A cup-shaped servo piston slides on a fixed post and swings the stroke plate of a 350 bar pump. You are asked for the post. All distances are from the cover face it screws into.

- Cover: M33 x 2 port with a smooth 33.2 mm mouth 4 mm deep. Oil at up to 350 bar arrives behind the thread and must not leak out round it.
- Piston: 28 mm bore. Retracted, its mouth is at 14 mm and its floor at 83 mm. It moves out by 35 mm.
- Oil must reach the piston through the post, throttled so that the plate does not hunt.
- Worst side load: 9 kN acting 50 mm from the cover, plus a couple of 180 Nm in the same sense.
- 2,000 posts a year.

Bending decides the material. At the foot of the stem, 13 mm from the cover, the moment is 9 kN × 37 mm + 180 Nm, about 515 Nm. On a 28 mm stem with an 8 mm bore that is 242 MPa, so I use 42CrMo4 and put a 3 mm fillet there. The stem is induction-hardened and ground to 27.96 mm, because the piston slides on it.

It ends 81 mm from the cover, 2 mm short of the retracted piston's floor. With the piston fully out, about 32 mm still overlap to guide and seal it.

The oil way is 8 mm wide and stops about 11 mm before the tip. A 2 mm jet goes on from there and damps the piston both ways. A 46 mm hexagon, 10 mm high, takes the spanner and stays clear of the piston's mouth. The neck under it holds an O-ring.

The part in CadQuery (millimetres):

```python
"""Servo post. The jet in its tip damps the servo both ways."""

from math import sqrt
import cadquery as cq

PLAY = 0.04  # running fits, off the inner piece's diameter
SERVO_D = 28
POST_L, POST_HEX, POST_HEX_H, POST_FILLET, POST_HOLE, SERVO_JET, SERVO_STUD, POST_STUD_L = 81, 46, 10, 3, 8, 2, 33, 22
STUD_NECK_L = 4
STUD_UNDERCUT = 1.5
POINT = 0.18

stud_r = SERVO_STUD / 2
neck_r = stud_r - STUD_UNDERCUT
blank_r = POST_HEX / sqrt(3) + 0.1
r = (SERVO_D - PLAY) / 2

# Threaded stud with an O-ring neck, round blank of the hexagon head, chamfered on top,
# and the stem that rises from it with a fillet
body = (
    cq.Workplane("XZ")
    .moveTo(0, -POST_STUD_L)
    .lineTo(stud_r - 1.5, -POST_STUD_L)
    .lineTo(stud_r, 1.5 - POST_STUD_L)
    .lineTo(stud_r, -STUD_NECK_L)
    .lineTo(neck_r, -STUD_NECK_L)
    .lineTo(neck_r, 0)
    .lineTo(blank_r, 0)
    .lineTo(blank_r, POST_HEX_H - 1.6)
    .lineTo(POST_HEX / 2 - 0.5, POST_HEX_H)
    .lineTo(r + POST_FILLET, POST_HEX_H)
    .tangentArcPoint((-POST_FILLET, POST_FILLET))
    .lineTo(r, POST_L - 1)
    .lineTo(r - 1, POST_L)
    .lineTo(0, POST_L)
    .close()
    .revolve(360, (0, 0, 0), (0, 1, 0))
)

hexagon = (
    cq.Workplane("XY")
    .workplane(offset=-POST_STUD_L)
    .polygon(6, 2 * POST_HEX / sqrt(3))
    .extrude(POST_STUD_L + POST_L)
)

# oil way
bore_top = POST_L - 12
oil_way = (
    cq.Workplane("XZ")
    .polyline([
        (0, -POST_STUD_L),
        (POST_HOLE / 2, -POST_STUD_L),
        (POST_HOLE / 2, bore_top),
        (0, bore_top + POINT * POST_HOLE),
    ])
    .close()
    .revolve(360, (0, 0, 0), (0, 1, 0))
)

result = (
    body.intersect(hexagon)
    .cut(oil_way)
    .faces(">Z")
    .workplane(origin=(0, 0, POST_L))
    .hole(SERVO_JET)
)
```
